- Surrounds a depth camera in a reception robot's chest, and covers the edge of the hole it looks through.
- Datum: middle of the camera's front face; x ahead, y across, z up.
- The camera has round ends, 90 × 25 mm, and is fixed to the frame behind. Its outer lenses are 8 mm across, at y ±25, and lie 1 mm behind the front face.
- Keep its view free over 90° across and 60° in height.
- The chest cover is 3 mm thick. Its hole has round ends and measures 116.6 × 44.6 mm. The outer face lies at about x 4 in the middle and x -2 at y ±58.
- The pod stays on the cover when that comes off, so it must not catch on the camera.
- Children reach it: no sharp edges.
- Build rate: 40 a year.

The back must follow a curved chest while the inside fits a straight camera. Printed in resin, one piece joins the two shapes; it is bonded to the cover.

A spigot of 116 × 44 mm goes through the hole with 0.3 mm all round and centres the pod. Outside, a body of 120 × 48 mm overlaps the hole's edge by 1.7 mm, or 1.2 mm at the middle of the top, where the chest reaches the rounded edge, and hides the trimmed cut. Its back is cut to the chest's surface. The front stands 10 mm ahead of the camera, with its edge rounded to 7 mm.

Behind, a 92 × 27 mm recess leaves 1 mm round the camera and 0.5 mm ahead of it, so the cover draws off freely.

The window flares from 72 × 13 mm toward 98 × 28 mm. From the edge of an outer lens the view is free to about 60° sideways and 40° up or down, against the 45° and 30° needed.

The window's own edges are rounded too. Its inner lip, 9.5 mm behind the front and within reach of a child's finger, would otherwise come to a bare 40° at the ends and 56° above and below. This lip is rounded to 0.5 mm and the window's front edge to 1 mm; both only widen the view.

The part in CadQuery (millimetres):

```python
"""Camera pod, drawn in its place on the robot: x from the robot's middle, z from the floor. The brief's datum lies at (82, 0, 957)."""

import math
import cadquery as cq

DRAFT = 3
SEAM = 0.4  # between two covers that meet
TORSO = [(900, 85, 42, 72, 61, 55, 77, 1), (950, 112, 58, 95, 74, 76, 85, 0.95), (1020, 125, 66, 108, 82, 88, 90, 0.95), (1090, 133, 67, 116, 86, 93, 94, 0.95),
         (1150, 146, 62, 131, 86, 104, 95, 0.95), (1220, 150, 60, 136, 86, 112, 96, 0.95), (1290, 143, 58, 127, 84, 99, 93, 0.98), (1335, 130, 50, 113, 74, 76, 83, 1),
         (1365, 103, 38, 89, 56, 58, 66, 1), (1381, 72, 29, 61, 43, 39, 53, 1), (1388, 48, 23, 41, 36, 27, 44, 1), (1400, 28, 14, 24, 22, 16, 28, 1)]
POD_Z = 957


def even(rows, count=18):
    """Rows at even steps, on curves that pass through the given ones and never overshoot them."""
    steps = [math.dist(a, b) for a, b in zip(rows, rows[1:])]
    rates = [[(v - u) / h for u, v in zip(a, b)] for a, b, h in zip(rows, rows[1:], steps)]
    slopes = [rates[0], *([2 * p * q / (p + q) if p * q > 0 else 0 for p, q in zip(a, b)] for a, b in zip(rates, rates[1:])), rates[-1]]
    out = []
    for i in range(count):
        s, k = i * sum(steps) / (count - 1), 0
        while k < len(steps) - 1 and s > steps[k]:
            s, k = s - steps[k], k + 1
        t, h = s / steps[k], steps[k]
        out.append([(1 + 2 * t) * (1 - t) ** 2 * a + t * (1 - t) ** 2 * h * p + t * t * (3 - 2 * t) * b + t * t * (t - 1) * h * q
                    for a, b, p, q in zip(rows[k], rows[k + 1], slopes[k], slopes[k + 1])])
    return out


def faceted_half(rows):
    """The front half of a faceted body."""
    wires = []
    for z, width, ax, ay, bx, by, front, _ in even(rows, 24):
        flank = (ax * 0.525, (3 * width + ay - 1.1 * ax * math.tan(math.radians(DRAFT))) / 4)
        bevel = ((ax + bx) / 2 + (ay - by) * 0.06, (ay + by) / 2 + (bx - ax) * 0.06)
        quarter = [(SEAM / 2, width), flank, (ax, ay), bevel, (bx, by)]
        row = [cq.Vector(x, y, z) for x, y in [*((x, -y) for x, y in quarter), (front, 0), *quarter[::-1]]]
        facets = [cq.Edge.makeBezier([a, m * 2 - (a + b) * 0.5, b]) for a, m, b in (row[k:k + 3] for k in range(0, 10, 2))]
        wires.append(cq.Wire.assembleEdges([*facets, cq.Edge.makeLine(row[-1], row[0])]))
    return cq.Solid.makeLoft(wires)


POD = (120, 48)


def slot(width, height, start):
    return cq.Workplane("YZ", origin=(start, 0, POD_Z)).slot2D(width, height)


part = slot(*POD, 72).extrude(20).faces(">X").edges().fillet(7)
part = part.cut(cq.Workplane(obj=faceted_half(TORSO).moved(cq.Location((0.05, 0, 0)))))
part = part.union(slot(POD[0] - 4, POD[1] - 4, 72).extrude(17))  # spigot through the chest
part = part.cut(slot(92, 27, 70).extrude(12.5))
part = part.cut(slot(72, 13, 82).workplane(offset=11).slot2D(98, 28).loft(combine=False))
for x, radius in ((82.5, 0.5), (92, 1)):  # the window's inner lip and its front edge, which fingers reach
    face = part.faces("|X").faces(cq.selectors.NearestToPointSelector((x, 0, POD_Z))).val()
    part = part.newObject(face.innerWires()[0].Edges()).fillet(radius)

result = part
```
